The hard nose of a plush puppy sits on the muzzle's cloth, and a toddler will grip it.

- Datum: outer face of the cloth at the nose's centre, z forward. The cloth is 1 mm thick and has a hole for whatever passes through.
- A rigid snout lies behind, its face at z = -5.2. On it stands a collar, 4.2 mm high, with a slot of 8.4 by 6.0 mm, the long way across the face.
- A 2.6 mm thread-forming screw comes from behind through the middle of the slot and reaches 6.9 mm past the snout's face; the last 2 mm are its point.
- The mouth opening begins 15 mm below the centre.
- A pacifier plugs into the mouth, and its plate then lies close to the cloth, under and beside the nose. In the middle its upper edge is 8 mm below the nose's centre; at each side rises a lobe of 11 mm radius, centred 20 mm out and 9 mm below the nose's centre.
- It must not turn, and must withstand a 90 N pull forward.
- Volume: 100,000 a year.

One screw is enough for the pull, but it can't stop a round post from turning. So the post is an oblong, 8 by 5.6 mm, which drops into the collar's slot with 0.2 mm a side. That play still lets the nose twist about 6° either way before the post meets the slot, so it must be held straight while the screw is driven. Even then only the screw's grip keeps it there, and a toddler can twist it against that: as drawn, it misses the need not to turn. The post must grow to 8.2 by 5.8 mm, which leaves about 1° either way, or 0.2 mm at the dome's edge. It runs down to the snout's face, and the screw draws it tight there.

About 4.4 mm of full thread bites in the 2.1 mm pilot. At 90 N that is 90/(π × 2.6 × 4.4) = 2.5 MPa, light for ABS.

The visible part is a dome, 23 mm wide, 15 high and 8 proud, broad above and narrow below like a dog's nose. It ends 7 mm below its centre, well clear of the mouth but only 1 mm above the pacifier when that is plugged in, so it can't grow downward. I hollow it to a 1.6 mm wall, because a solid lump would sink on its face. The post is still about 3 mm thick on either side of its pilot where it joins that wall, so a shallow sink can show in the middle; a fine grain on the mould's face hides it.

The open rim rests in the plush. It is also the parting line of a plain two-plate mould, so the witness mark is lost in the pile.

The part in CadQuery (millimetres):

```python
"""Nose."""

import math
import cadquery as cq

CLOTH = 1  # knitted backing with its pile laid flat
NOSE_SEAT_Y = -105
MOUTH_SEAT_Y = -102
WALL = 1.6
PIN_DRAFT = 0.6
PILOT = 2.1
EYE_Y = -53
LIP_T = 1.2
SNOUT_DEPTH, NOSE_DEPTH = EYE_Y - MOUTH_SEAT_Y - CLOTH - LIP_T, EYE_Y - NOSE_SEAT_Y - CLOTH
NOSE_SHAPE = [(0, 8), (7, 7.3), (11.5, 3), (9, -2.5), (4.5, -6.2), (0, -7)]  # right half
NOSE_H, NOSE_POST = 8, (8, 5.6)


def grown(root, tip, draft=PIN_DRAFT):
    return abs(tip - root) * math.tan(math.radians(draft))


def peg(d, root, tip):
    """A drafted round along z, d across at its tip."""
    return cq.Solid.makeCone(d / 2 + grown(root, tip), d / 2, abs(tip - root),
                             cq.Vector(0, 0, root), cq.Vector(0, 0, tip - root))


def rib(long, wide, root, tip, corner, draft=PIN_DRAFT):
    """A drafted block along z, long by wide at its tip."""
    more = grown(root, tip, draft)
    outline = cq.Sketch().rect(long + 2 * more, wide + 2 * more).vertices().fillet(corner + more)
    return (
        cq.Workplane(cq.Plane((0, 0, root), (1, 0, 0), (0, 0, tip - root)))
        .placeSketch(outline)
        .extrude(abs(tip - root), taper=draft)
    )


def pilot(d, mouth, end):
    """A cored hole for a thread-forming screw, with a lead-in."""
    lead_in = cq.Solid.makeCone(d / 2 + 0.4, d / 2 - 0.1, 0.5,
                                cq.Vector(0, 0, mouth), cq.Vector(0, 0, end - mouth))
    return cq.Workplane(obj=peg(d + 0.06 - 2 * grown(mouth, end), mouth, end)).union(lead_in)


def nose_dome(inside):
    outline = [*NOSE_SHAPE, *[(-x, y) for x, y in NOSE_SHAPE[-2:0:-1]]]
    rows = [(0, 1), (0.25, 0.98), (0.5, 0.9), (0.72, 0.74), (0.88, 0.52), (0.97, 0.27), (1, 0.06)]
    wires = []
    for h, f in rows:
        points = [
            cq.Vector(x * f * (1 - inside / 11), 1 + (y - 1) * f * (1 - inside / 7.3), h * (NOSE_H - inside))
            for x, y in outline
        ]
        edge = cq.Edge.makeSpline(points, periodic=True, parameters=list(range(len(outline) + 1)))
        wires.append(cq.Wire.assembleEdges([edge]))
    return cq.Solid.makeLoft(wires)


post_end = SNOUT_DEPTH - NOSE_DEPTH - CLOTH
result = (
    cq.Workplane(obj=nose_dome(0))
    .cut(nose_dome(WALL))
    .union(rib(*NOSE_POST, NOSE_H - WALL + 0.15, post_end, NOSE_POST[1] / 2 - 0.1))
    .cut(pilot(PILOT, post_end, NOSE_H - 2.5))
)
```
